Two of these carry a robot's arm carriage out from its lift slider, through a slot in the column's cover. Distances are forward from the slider's face and up from the carriage plate's top.
- Slider: M5 screws come through it at heights 10, 32, 56 and 78.
- Carriage plate: M5 screws from below, 99, 121 and 213 forward.
- A cross beam, 60 wide and 40 high, lies on the plate, centred 163 forward.
- A post, 40 wide, stands between the pair, with M5 cross bolts at 128.5 forward, 77 up and 146.5 forward, 52 up.
- Width for each: from the post's side to the slot's edge, 16.
- The cover is 71 to 74 forward. At the top of travel its slot ends at height 104; leave 25 for fingers.
- Five cables pass the cover within one gusset's thickness: they bend in from its outer side, run forward from 55 to 81, 27 to 53 up, and bend out again on the same side.
- Each bears 42 N m and 90 N at the slider.
- 200 a year.

Deep and thin suits this slot: a 10 mm plate on edge, milled from 6061, 225 long and 88 high. It stands against the post and leaves 6 mm to the slot's edge. Ten millimetres also takes M5 threads in the edges.

At the slider the 42 N m pulls hardest on the top screw. About the lower edge it gets 42,000 x 78 / (10² + 32² + 56² + 78²) = 317 N, which is light for M5.

The top edge dips to 74 where it passes the cover, so 30 mm stay free for fingers under the slot's end. A window of 84 x 38 lets the cables in and out. Above it 14 mm of metal remain at the dip, and 22 below.

A notch 67 wide and 43 high straddles the cross beam without touching it, so beam and gusset each sit on the plate alone. The front corner slopes off.

The model, in build123d:

```python
"""Gusset. Forward is -y: the slider's face is at y = -75, the carriage plate's top at z = 332, and x = 0 is the middle of the thickness."""

import math
from dataclasses import dataclass, replace
from build123d import *

WALL = 2.5
SLOT_TOP = 836
SPINE_FRONT = -35
GUIDE_H = 28
SLIDER_T = 12
LIFT_UP = 400
SLIDER_BACK = SPINE_FRONT - GUIDE_H
SLIDER_FRONT = SLIDER_BACK - SLIDER_T
WAIST_BACK = -160
TRAY_Z = 324
TRAY_T = 8
BEAM = (60, 40)
POST = 40
COVER_SPACER = (4, 30, 6)  # thread, length, stud
POST_Y = WAIST_BACK - WALL - COVER_SPACER[1] - POST / 2
GUSSET_T, GUSSET_TOP, FINGER_GAP = 10, 420, 30  # the gap stays under the end of the slot when the lift is up
TRAY_TOP = TRAY_Z + TRAY_T
BEAM_TOP = TRAY_TOP + BEAM[1]
ARM_Y = -238
CUT = Mode.SUBTRACT
X, Y, Z = Vector(1, 0, 0), Vector(0, 1, 0), Vector(0, 0, 1)
PITCHES = {2.5: 0.45, 3: 0.5, 4: 0.7, 5: 0.8, 6: 1.0}
CLEARANCES = {2.5: 2.9, 2.9: 3.4, 3: 3.4, 4: 4.5, 5: 5.5, 6: 6.6}
CAP_HEADS = {2.5: 4.5, 3: 5.5, 4: 7, 5: 8.5, 6: 10}


def outline(corners, plane=Plane.XY):
    """A face through corners (u, v), or (u, v, radius) where they are rounded."""
    turning = sum(a[0] * b[1] - a[1] * b[0] for a, b in zip(corners, [*corners[1:], corners[0]]))
    with BuildSketch(plane) as sketch:
        Polygon(*[c[:2] for c in (corners if turning > 0 else corners[::-1])], align=None)
        for c in corners:
            if len(c) > 2 and c[2]:
                fillet(sketch.vertices().sort_by_distance(c[:2])[0], c[2])
    return sketch.sketch


def rectangle(u0, u1, v0, v1, radius=0):
    return [(u0, v0, radius), (u1, v0, radius), (u1, v1, radius), (u0, v1, radius)]


def facing(origin, normal, x=None):
    return Plane(origin, x_dir=x, z_dir=normal).location


def rod(diameter, z0, z1, places=(Location(),), mode=Mode.ADD):
    with Locations(*[at * Pos(0, 0, (z0 + z1) / 2) for at in places]):
        Cylinder(diameter / 2, abs(z1 - z0), mode=mode)


@dataclass
class Screws:
    """A set of like screws: grip is what they clamp, way points out of the work, points lie under the heads.

    Button heads also clamp the ABS covers, which thread lock would crack, so they are bought with a nylon patch.
    """
    head: str
    d: float
    length: float
    grip: float
    way: Vector
    points: list

    @property
    def name(self):
        size = f"{self.d:g}x{self.length:g}"
        lock = "nylon patch" if self.head == "Button" else "thread lock"
        return f"Tapping screw {size}" if self.head == "Tapping" else f"{self.head} screw M{size} with {lock}"

    @property
    def places(self):
        return [facing(p, self.way) for p in self.points]

    @property
    def depth(self):
        return self.length + math.ceil(7 * PITCHES.get(self.d, 0.5)) / 2

    def at(self, place):
        return replace(self, way=(place * Pos(self.way)).position - place.position, points=[(place * Pos(p)).position for p in self.points])

    def threads(self, place=Location()):
        """The tapped holes, as a bought part lists them."""
        moved = self.at(place)
        return [{"male": False, "d": self.d, "pitch": PITCHES[self.d], "from": Vector(p) - moved.way * self.grip, "to": Vector(p) - moved.way * self.depth} for p in moved.points]


def clear(screws, counterbore=0.0):
    """Clearance holes, countersunk or counterbored for the heads."""
    r, head = CLEARANCES[screws.d] / 2, 1.12 * screws.d + 0.05
    rod(2 * r, -screws.grip, 0, screws.places, CUT)
    if screws.head == "Countersunk":
        with Locations(*screws.places):
            Cone(r, head, head - r, align=(Align.CENTER, Align.CENTER, Align.MAX), mode=CUT)
    if counterbore:
        rod(CAP_HEADS.get(screws.d, 5.5) + 0.7, 0, counterbore, screws.places, CUT)


def tap(screws, depth=None):
    """Tapped holes, or pilot holes for tapping screws; depth counts from the mouth."""
    rod(screws.d if screws.d in PITCHES else 2.3, -(screws.grip + depth if depth else screws.depth), -screws.grip, screws.places, CUT)


GUSSET_SCREWS = Screws("Cap", 5, 20, 6.5, Y, [(0, SLIDER_FRONT + 6.5, z) for z in (342, 364, 388, 410)])
TRAY_SCREWS = Screws("Cap", 5, 20, TRAY_T, -Z, [(0, y, TRAY_Z) for y in (-288, -196, -174)])
POST_BOLTS = Screws("Cap", 5, 70, POST + 2 * GUSSET_T, X, [(POST / 2 + GUSSET_T, POST_Y + y, z) for y, z in ((-9, 384), (9, 409))])

near, far, top = ARM_Y - BEAM[0] / 2 - 0.5, ARM_Y + BEAM[0] / 2 + 0.5, BEAM_TOP + 3
dip = SLOT_TOP - LIFT_UP - FINGER_GAP
crest = [(-104, GUSSET_TOP, 10), (-126, dip, 10), (-168, dip, 10), (-190, GUSSET_TOP, 10)]
with BuildPart() as part:
    extrude(outline([(-300, TRAY_TOP), (near - 3, TRAY_TOP), (near - 3, top, 6), (far + 3, top, 6), (far + 3, TRAY_TOP), (SLIDER_FRONT, TRAY_TOP), (SLIDER_FRONT, GUSSET_TOP), *crest, (-255, GUSSET_TOP, 10), (-300, 372, 10)], Plane.YZ), GUSSET_T / 2, both=True)
    extrude(outline(rectangle(-184, -100, 354, dip - 14, 12), Plane.YZ), GUSSET_T, both=True, mode=CUT)
    tap(GUSSET_SCREWS)
    tap(TRAY_SCREWS)
    clear(POST_BOLTS)

result = part.part
```
